Behind the front right corner of a robot's body, a lidar slot needs its floor and back wall. Datum: floor under the robot's middle, x right, front -y.

Continue the nose sheet, which ends at x = 127: front face y = -357, a 33 mm radius into the slot floor at z = 150, then from y = -160 a wall leaning back to y = -136.5 at z = 214. The slot's roof is at z = 207. In the flank it ends at y = -146 below and -139 above.

Outside lies a 3 mm body skin, 450 x 714 mm with R95 corners at z = 90.5, drafted 1 degree. Below is the pan's flange, 3 mm thick, outer face x = 223.5, top z = 90. The wall behind, at y = -135, has an M4 thread at x = 160, z = 225.

It also holds a loudspeaker: 36 mm body, two 2.9 mm tapping screws 54 mm apart. 100 a year, visible, white.

With a drafted flank, a rounded brow and a leaning wall meeting in one corner, this shape would need a costly tool. At 100 a year I print it in PA12 powder and paint it.

It is a 3 mm shell, open below, behind and toward the nose, so loose powder falls out. Its outside stays 0.5 mm inside the body skin and backs it.

The side stands on the pan's flange. A tongue 40 mm long reaches 10 mm down inside that flange, so one screw is enough: a 40 mm wide lip rises against the wall behind and takes the M4.

The loudspeaker sits in the leaning wall, 30 mm up from its foot at x = 160, over a 37 mm hole. Two 7 mm bosses behind give its tapping screws 8 mm of depth. A small facet leads the back wall into the end of the slot in the flank.

CAD program (OpenSCAD, mm):

```openscad
// Right corner shell. Floor and back wall of the slot beside the nose. Its side stands on the pan's flange, and backs the body skin.

$fn = 96;
eps = 0.01;

CLEAR_M4 = 4.5;
SIDES = [1, -1];
BASE_X = 230;
BASE_Y = 365;
BODY_X = 225;  // the white body
BODY_Y = 357;
BODY_R = 95;
DECK_Z = 248;
DECK_LOW = 207;
DECK_T = 3;
BODY_LOW = 90.5;  // height of the body skin's lower rim
BODY_DRAFT = 1;   // its draft in degrees
BODY_LEAN = tan(BODY_DRAFT);
SKIRT_TOP = 97;
GUARD_X = 128;
SHELL_T = 1.5;
PRINT_T = 3;
SEAM = 0.5;
HOOD_Z = 150;  // floor of the lidar slot
HOOD_R = 33;
SLOT_FOOT_Y = -160;  // the slot's back wall leans from its foot to the bulkhead
SLOT_TOP_Z = 214;
SLOT_END_YS = [-146, -139];
SLOT_FACET = 9;
SOUNDER_X = 160;
SOUNDER_UP = 30;
SOUNDER_D = 44;
FRAME_T = 3;
PAN_FLANGE_TOP = BODY_LOW - SEAM;
PAN_X = BODY_X - SHELL_T;
BULKHEAD_Y = 135;
LIP_Z = 225;

SLOT_TOP_Y = -BULKHEAD_Y - SHELL_T;
SLOT_LEAN = atan2(SLOT_TOP_Y - SLOT_FOOT_Y, SLOT_TOP_Z - HOOD_Z);

inside = PAN_X - FRAME_T - 0.2;

function flank_x(z) = BODY_X - (z - BODY_LOW) * BODY_LEAN;

module block(xs, ys, zs) {
    translate([xs[0], ys[0], zs[0]])
        cube([xs[1] - xs[0], ys[1] - ys[0], zs[1] - zs[0]]);
}

// Extrudes a YZ profile from start to end along x.
module sweep_x(start, end) {
    translate([start, 0, 0])
        rotate([90, 0, 90])
            linear_extrude(end - start)
                children();
}

// All that lies in front of the plane through origin, set back by inset.
module in_front(origin, normal, inset) {
    n = normal / norm(normal);
    translate(origin)
        rotate([0, acos(n[2]), atan2(n[1], n[0])])
            translate([-350, -350, -inset])
                cube(700);
}

// The body's flanks and ends between two heights, set in by inset.
module drafted_block(inset, low, high) {
    less = BODY_X - flank_x(low) + inset;
    r = BODY_R - less;
    hull()
        for (i = SIDES, j = SIDES)
            translate([i * (BODY_X - BODY_R), j * (BODY_Y - BODY_R), low])
                cylinder(h = high - low, r1 = r, r2 = r - (high - low) * BODY_LEAN, $fn = 360);
}

// The right front corner as a solid, inside the body skin, with its outer faces set in by inset.
module corner_body(inset) {
    back = -BULKHEAD_Y - 3 + 2 * inset;
    top = DECK_LOW - SEAM + inset;
    r = HOOD_R - inset;

    function wall(z) = SLOT_FOOT_Y + (z - HOOD_Z) * tan(SLOT_LEAN) + inset / cos(SLOT_LEAN);
    function edge(z) = flank_x(z) - DECK_T;

    // corners of the facet at the slot's outer end
    a = [edge(SLOT_TOP_Z), SLOT_END_YS[1], SLOT_TOP_Z];
    b = [edge(HOOD_Z), SLOT_END_YS[0], HOOD_Z];
    c = [edge(HOOD_Z) - SLOT_FACET, SLOT_FOOT_Y, HOOD_Z];

    difference() {
        intersection() {
            drafted_block(DECK_T + SEAM + inset, PAN_FLANGE_TOP - inset, top);
            block([GUARD_X - inset, BASE_X], [-BASE_Y, back], [0, DECK_Z]);
            sweep_x(0, BASE_X)
                polygon(concat(
                    [[inset - BODY_Y, 0]],
                    [for (t = [180:-2:90])
                        [HOOD_R - BODY_Y + r * cos(t), HOOD_Z - HOOD_R + r * sin(t)]],
                    [
                        [wall(HOOD_Z - inset), HOOD_Z - inset],
                        [wall(top + 20), top + 20],
                        [0, top + 20],
                        [0, 0]
                    ]
                ));
        }
        intersection() {
            in_front(a, cross(c - a, b - a), inset);
            block([0, 2 * BASE_X], [-2 * BASE_Y, 0], [HOOD_Z - inset, DECK_Z + 50]);
        }
    }
}

// Centre of the sounder on the slot's back wall, with z out of the wall.
module at_seat() {
    translate([0, SLOT_FOOT_Y, HOOD_Z])
        rotate([90 - SLOT_LEAN, 0, 0])
            translate([SOUNDER_X, SOUNDER_UP, 0])
                children();
}

module at_sounder_screws() {
    at_seat()
        for (i = SIDES)
            translate([i * (SOUNDER_D / 2 + 5), 0, 0])
                children();
}

difference() {
    union() {
        difference() {
            corner_body(0);
            corner_body(PRINT_T);
        }

        // tongue inside that flange
        block([inside - PRINT_T, inside], [-220, -180], [PAN_FLANGE_TOP - 10, SKIRT_TOP]);

        // lip on the bulkhead
        sweep_x(SOUNDER_X - 20, SOUNDER_X + 20)
            polygon([
                [-BULKHEAD_Y - 6, DECK_LOW - 7],
                [-BULKHEAD_Y, DECK_LOW - 7],
                [-BULKHEAD_Y, LIP_Z + 8],
                [-BULKHEAD_Y - PRINT_T, LIP_Z + 8],
                [-BULKHEAD_Y - PRINT_T, DECK_LOW + 2]
            ]);

        // bosses
        at_sounder_screws()
            translate([0, 0, -8])
                cylinder(h = 7, r = 3.5);
    }

    // sounder's opening
    at_seat()
        translate([0, 0, -PRINT_T - eps])
            cylinder(h = PRINT_T + 1 + eps, d = SOUNDER_D - 7);

    // sounder's screws
    at_sounder_screws()
        translate([0, 0, -8 - eps])
            cylinder(h = 10 + eps, d = 2.3);

    // screw into the bulkhead
    translate([SOUNDER_X, -BULKHEAD_Y - PRINT_T - eps, LIP_Z])
        rotate([-90, 0, 0])
            cylinder(h = 4 + eps, d = CLEAR_M4);
}
```
